Design the outer half of a toy robot's left upper arm. Datum: the elbow axis where it crosses the plane between the halves. Sizes run outward and up.

- Inner half: 4.5 mm sockets, 0.8 deep, with 2.5 mm screw holes, at 0 and 12.5 up.
- Shoulder stem, from above: 11.6 wide, out to 8.0, ending 8.8 up. Its web, 0.05 to 2.3 outward, has a 4.6 mm hole at 12.5 up.
- Forearm tongue: radius 7.9, outer face at 5.2, pressed outward by a friction ring; bore 7.1. With the arm straight, a recess of radius 6.45 admits a stop 3.6 wide from 45° behind upright to 45° before it.
- Beyond 4.8 outward, the forearm leaves a radius of 8.4 round the elbow.
- The shoulder begins 20 up.

The elbow bends 0 to 90°. A child's pull at the hand, 57 below the elbow, puts 66 N along the arm and 24 N across it, toward the body. Yearly need: 60,000.

This half has to be the elbow's pivot, its stop and the stem's anchor at once, so I mould all three into one ABS shell with 1.5 mm walls.

The pivot is a post 6.8 mm across at the seam, in the tongue's 7.1 mm bore. A rib on it, 3.6 mm wide and reaching 6.2 mm from the axis, points 45° up and back. It meets one end of the recess with the arm straight and the other at 90°. The tongue is pressed onto a flat face at 5.2 mm, which adds to the friction that holds a pose.

A second post, 4.4 mm across, passes through the stem's web and into the inner half, so a pull along the arm hangs on plastic and not on a screw thread. Cored for a 2.2 mm screw, it has 12.8 mm² left: 66 / 12.8 = 5 MPa in shear.

The 24 N across the arm is the harder load. It acts 75 mm below the stem's upper bearing and tips the arm on the stem, whose two bearings lie 7.2 mm apart: 24 × 75 / 7.2 = 250 N. That forces the halves apart, and the screw in this post has to hold about as much. The post then bears 250 / 12.8 = 20 MPa in tension, about half of ABS's yield stress, and some 4 mm of thread bears 250 / (π × 2.2 × 4) = 9 MPa in shear. Both hold.

The round elbow lug has a radius of about 8 mm to clear the forearm. The slots for stem and tongue lean 3° where the mould's steel shuts.

The part in CadQuery (millimetres):

```python
"""Left upper arm outer. Its post is the elbow's pivot; the rib on the post stops the forearm.

The origin lies in the plane between the halves, 37.7 above the elbow's axis; x runs outward, y back and z up the arm.
"""

import math
import cadquery as cq

THIN = 1.5  # armour and limbs
DRAFT = 1
PIN_DRAFT = 0.6
SHUT_OFF = 3  # at openings where the core shuts on the cavity
SNUG = 0.05  # between pieces that only locate each other
FAR = 60  # reaches past any wall
ELBOW_FLEX = 90
ARM_X = 11  # the plane between the halves lies so far outward of the point from which STEM's x is counted
ELBOW_Z = -37.7
UPPER_ARM_TOP = -19.5
UPPER_ARM = [(-32, 11, -5.7, 5.7, 2.3, 2), (-26, 11.5, -11.7, 11.7, 2.6, 2.6), (-22, 11.2, -10.8, 10.8, 2.6, 2.6), (UPPER_ARM_TOP, 9.6, -8.6, 8.6, 2, 2)]
ELBOW_R, ELBOW_TONGUE, ELBOW_OUT = 8, 5.2, 11.9
LUG_GROOVE = 20
SCREW_D, SCREW_PILOT, SCREW_POST, SCREW_BOSS = 2.2, 1.75, 4.4, 6.8
SPIGOT = 0.8  # a post's tip enters the other half's boss so far
PILOT_DEPTH = 7  # a core pin is so many diameters long at most
BALL_HALF = 5.8
STEM, STEM_FOOT = (4, 19), -28.9  # the shoulder joint's stem: inner and outer x, and its end
STEM_SCREW = (0, -25.2)
ELBOW_KEY = 3.6
ELBOW_KEY_R = 6.2


def tan(degrees):
    return math.tan(math.radians(degrees))


def polar(centre, radius, degrees):
    return centre[0] + radius * math.cos(math.radians(degrees)), centre[1] + radius * math.sin(math.radians(degrees))


def prism(y0, y1, z0, z1, root, tip, draft=DRAFT):
    """An oblong at the tip, drawn along X and widening toward the root."""
    width, height, grow = y1 - y0, z1 - z0, 2 * abs(tip - root) * tan(draft)
    return (
        cq.Workplane("YZ", origin=(tip, (y0 + y1) / 2, (z0 + z1) / 2))
        .rect(width, height)
        .workplane(offset=root - tip)
        .rect(width + grow, height + grow)
        .loft(ruled=True)
    )


def peg(at, d, root, tip, draft=PIN_DRAFT):
    """A round pin along X, d across at its tip and thicker toward its root."""
    length = abs(tip - root)
    cone = cq.Solid.makeCone(d / 2 + length * tan(draft), d / 2, length, cq.Vector(root, *at), cq.Vector(tip - root, 0, 0))
    return cq.Workplane(obj=cone)


def turned(at, profile):
    """A solid of revolution from (level, radius) points, closed along the axis."""
    points = [(profile[0][0], 0), *profile, (profile[-1][0], 0)]
    return (
        cq.Workplane("XY", origin=(0, *at))
        .transformed(rotate=(250, 0, 0))
        .polyline(points)
        .close()
        .revolve(360, (0, 0), (1, 0))
    )


def section(z, out, lo, hi, off_out, off_edge, crown=0.05, bulge=0.3, soft=0.3):
    """Corners and control points of a half section that stands out along X: crowned edges, bevelled or rounded corners, a bulging side."""
    reach = out - off_out + 1
    lead, corner = cq.Vector(reach / 2 - 1, reach / 2 * tan(2)), cq.Vector(reach - 1, reach * crown)
    side, middle = cq.Vector(out - bulge, off_edge), cq.Vector(out + bulge, (hi - lo) / 2)
    way, back = corner - lead, side - middle
    tip = corner + way * ((side - corner).cross(back).z / way.cross(back).z)
    half = [cq.Vector(-1, 0), lead, corner, (corner + side) * ((1 - soft) / 2) + tip * soft, side]
    return [cq.Vector(p.x, lo + p.y, z) for p in (*half, middle)] + [cq.Vector(p.x, hi - p.y, z) for p in reversed(half)]


def inset(rings, wall):
    """The rings moved inward by a wall's thickness, square to every facet that meets at a point."""
    last, caps = len(rings) - 1, [cq.Vector(tan(DRAFT), 0, way).normalized() for way in (-1, 1)]

    def facet(i, j):
        return (rings[i][j + 1] - rings[i + 1][j]).cross(rings[i + 1][j + 1] - rings[i][j]).normalized()

    moved = []
    for i, ring in enumerate(rings):
        moved.append([])
        for j, point in enumerate(ring):
            normals = [facet(a, b) for a in (i - 1, i) for b in (j - 1, j) if 0 <= a < last and 0 <= b < len(ring) - 1]
            shift = cq.Vector(0, 0, 0)
            for _ in range(10):
                step = sum((n * (wall + n.dot(shift)) for n in normals), cq.Vector(0, 0, 0))
                shift = shift - step * (1 / len(normals))
                if j in (0, len(ring) - 1):
                    shift = cq.Vector(0, shift.y, shift.z)
                if i in (0, last):
                    cap = caps[i == last]
                    shift = shift - cq.Vector(0, 0, (wall + cap.dot(shift)) / cap.z)
            moved[-1].append(point + shift)
    return moved


def hull(rows, wall=0):
    """Half of a shell's body, lofted through its rows and reaching 1 past the seam; with a wall, the room inside it."""
    rings = [section(*row) for row in rows]
    for k, lift in ((0, tan(DRAFT)), (-1, -tan(DRAFT))):
        rings[k] = [p + cq.Vector(0, 0, lift * p.x) for p in rings[k]]
    if wall:
        rings = inset(rings, wall)
    loops = [
        [*(cq.Edge.makeBezier(r[j:j + 3]) for j in range(0, len(r) - 1, 2)), cq.Edge.makeLine(r[-1], r[0])]
        for r in rings
    ]
    faces = [cq.Face.makeFromWires(cq.Wire.assembleEdges(loop)) for loop in (loops[0], loops[-1])]
    for lower, upper in zip(loops, loops[1:]):
        faces += [cq.Face.makeRuledSurface(a, b) for a, b in zip(lower, upper)]
    return cq.Workplane(obj=cq.Solid.makeSolid(cq.Shell.makeShell(faces)))


def upper_arm_body(wall=0):
    out, r = ELBOW_OUT - wall, ELBOW_R - wall
    lug = turned((0, ELBOW_Z), [(ELBOW_TONGUE - 2, r + 0.15), (out - 1.3, r), (out, r - 1.3)])
    body = hull(UPPER_ARM, wall).union(lug)
    if wall:
        bridge = prism(-3.9, 3.9, ELBOW_Z + 2.4, ELBOW_Z + 8.6, -1, ELBOW_OUT - 1.5 - wall)
        body = body.union(bridge)
    return body


def depth(body, at):
    """The level at which a line along X leaves the body."""
    line = cq.Edge.makeLine(cq.Vector(0, *at), cq.Vector(FAR, *at))
    return max(v.X for v in line.intersect(body.val()).Vertices())


def pilot(at, mouth, floor):
    deep = min(floor - mouth, PILOT_DEPTH * SCREW_PILOT)
    return turned(at, [(mouth - 1, SCREW_D / 2), (mouth, SCREW_D / 2), (mouth + 0.4, SCREW_PILOT / 2), (mouth + deep, SCREW_PILOT / 2 - deep * tan(PIN_DRAFT))])


def spigot(at):
    """A post's tip, which pilots in the other half."""
    return turned(at, [(0, SCREW_POST / 2), (0.25 - SPIGOT, SCREW_POST / 2 - 0.02), (-SPIGOT, SCREW_POST / 2 - 0.27)])


room, elbow = upper_arm_body(THIN), (0, ELBOW_Z)
stem_edge = STEM[1] - ARM_X + SNUG

# The rib on the elbow's post
key = prism(-ELBOW_KEY / 2, ELBOW_KEY / 2, ELBOW_Z, ELBOW_Z + ELBOW_R - 0.5, ELBOW_OUT, 0.5, PIN_DRAFT)
key = key.rotate((0, 0, ELBOW_Z), (1, 0, ELBOW_Z), -ELBOW_FLEX / 2)

# The boss that a screw bites in, standing on the wall
post = peg(STEM_SCREW, SCREW_POST, FAR / 2, 0)

# Bears on the stem's end, as the slot bears on its root
stem_pad = prism(-12, 12, STEM_FOOT + 0.5, STEM_FOOT + 2.3, 15, stem_edge, PIN_DRAFT)
stem_slot = prism(-BALL_HALF - SNUG, BALL_HALF + SNUG, UPPER_ARM_TOP - THIN - 0.2, UPPER_ARM_TOP + 2, -1, stem_edge, SHUT_OFF)

# The friction ring presses the forearm's tongue onto the outer half
elbow_slot = peg(elbow, 2 * (ELBOW_R + 0.3), -1, ELBOW_TONGUE, SHUT_OFF)

arm = upper_arm_body().intersect(cq.Workplane("YZ").rect(800, 800).extrude(FAR))
# Bosses and ribs stay standing in the room
arm = arm.cut(room.cut(post).cut(stem_pad).cut(key))
arm = arm.cut(elbow_slot).cut(stem_slot)
# Across the front and the back of the lug
for turn in (LUG_GROOVE, 180 - LUG_GROOVE):
    arm = arm.cut(peg(polar(elbow, ELBOW_R + 0.1, turn), 0.9, 15, ELBOW_TONGUE - 1))
arm = arm.union(peg(elbow, SCREW_BOSS, ELBOW_OUT - 1, 0))
arm = arm.union(key.intersect(peg(elbow, 2 * ELBOW_KEY_R, ELBOW_TONGUE + 1, 0)))
for at in (STEM_SCREW, elbow):
    arm = arm.union(spigot(at)).cut(pilot(at, -SPIGOT, depth(room, at)))

result = arm
```
